Design the easier of two paths in a child's bead maze: a track without tight bends for six loose beads. Measured from the centre of the base's underside (x right, y back, z up), its ends stand upright in a beech base, in blind holes 2.9 mm across at (-25, -27) and (25, 27), with floors at z = 3 and the base's top at z = 15. Caps with a 3.0 mm bore slide over the ends. The beads have 7 mm bores, are up to 17.5 mm across and 15 mm long, and often travel in pairs up to 24 mm long. A second track crosses the middle level at z = 87, from (12, -34) to (-12, 34), and beads must pass it. With beads on, everything stays below z = 135. A 10 N sideways push at the top must leave no bend; a 90 N pull must free nothing. Yearly need: 100,000.

I choose 2.7 mm drawn low-carbon steel, CNC bent and powder coated to about 2.86 mm. It yields before it can overload its holes, and needs no heat treatment.

A coil of nearly two turns, radius 30 mm about a level axis at z = 90, encircles the other track with 27 mm below it. Its crest is at 121 mm; a bead there reaches 131 mm. The 17.5 mm pitch lets the widest bead pass the next turn, which takes 12.3 mm.

Straight runs leave the coil, and the whole shape is turned about the vertical until both legs stand over their holes. The knees have an 18 mm radius, in which the longest bead, 15 mm, needs a 4.7 mm bore. A 24 mm pair would need 8.0 mm if it stayed straight, more than its 7 mm; it gets round because the two loose beads tilt against each other.

The 10 N push gives 10 × 105 / 2 / 1.93 = 272 MPa if both legs share it equally, against about 450 MPa. The last 7 mm of each end has 3.0 mm ribs, chamfered at the tip, to grip the hole and key epoxy.

The model, in CadQuery:

```python
"""Loop wire."""

from math import atan2, cos, degrees, radians, sin, sqrt
import cadquery as cq

BASE_H = 15
FOOT_X, FOOT_Y = 25, 27  # the four feet; the legs stand upright, and far enough apart for beads on the two wires to pass
HOLE_DEPTH = 12
WIRE_D = 2.7  # drawn low-carbon wire, which bends before an anchor gives; the coat adds to it
KNEE_R = 18
TIP_Z = BASE_H - HOLE_DEPTH  # the tips stand on the floor of the holes
RIB_D, RIB_L, TIP_CHAMFER = 3, 7, 0.5  # ribs rolled as an M3 thread: they bite into the wood, key the epoxy and let the air out
COIL_R, COIL_PITCH, COIL_SWEEP, COIL_Z = 30, 17.5, 710, 90


def opposite(point):
    """The same place on the other half of a wire."""
    return cq.Vector(-point.x, -point.y, point.z)


def loop_path():
    """Centre line from the front left foot, round the coil, to the rear right foot."""
    length, half = COIL_PITCH * COIL_SWEEP / 360, radians(COIL_SWEEP / 2)
    front = cq.Plane(origin=(0, -length / 2, COIL_Z), xDir=(-sin(half), 0, -cos(half)), normal=(0, 1, 0))
    coil = cq.Wire.makeHelix(COIL_PITCH, length, COIL_R, lefthand=True).moved(front.location).Edges()[0]
    # The wire runs straight on from the coil until it stands over the circle of the feet.
    end, way = coil.endPoint(), coil.tangentAt(1)
    level, ahead = way.x**2 + way.y**2, end.x * way.x + end.y * way.y
    knee = end + way * ((sqrt(ahead**2 + level * (FOOT_X**2 + FOOT_Y**2 - end.x**2 - end.y**2)) - ahead) / level)
    corners = [end, knee, cq.Vector(knee.x, knee.y, TIP_Z)]
    front_leg = cq.Wire.makePolygon([opposite(p) for p in reversed(corners)]).fillet(KNEE_R)
    rear_leg = cq.Wire.makePolygon(corners).fillet(KNEE_R)
    path = cq.Wire.assembleEdges([*front_leg.Edges(), coil, *rear_leg.Edges()])
    turn = degrees(atan2(FOOT_Y, FOOT_X) - atan2(knee.y, knee.x))
    return path.rotate(cq.Vector(0, 0, 0), cq.Vector(0, 0, 1), turn)


path = loop_path()

wire = (
    cq.Workplane("XY", origin=(-FOOT_X, -FOOT_Y, TIP_Z))
    .circle(WIRE_D / 2)
    .sweep(path, transition="transformed")
)
ribs = (
    cq.Workplane("XY", origin=(0, 0, TIP_Z))
    .pushPoints([(-FOOT_X, -FOOT_Y), (FOOT_X, FOOT_Y)])
    .circle(RIB_D / 2)
    .extrude(RIB_L)
)

result = wire.union(ribs).edges("<Z").chamfer(TIP_CHAMFER)
```
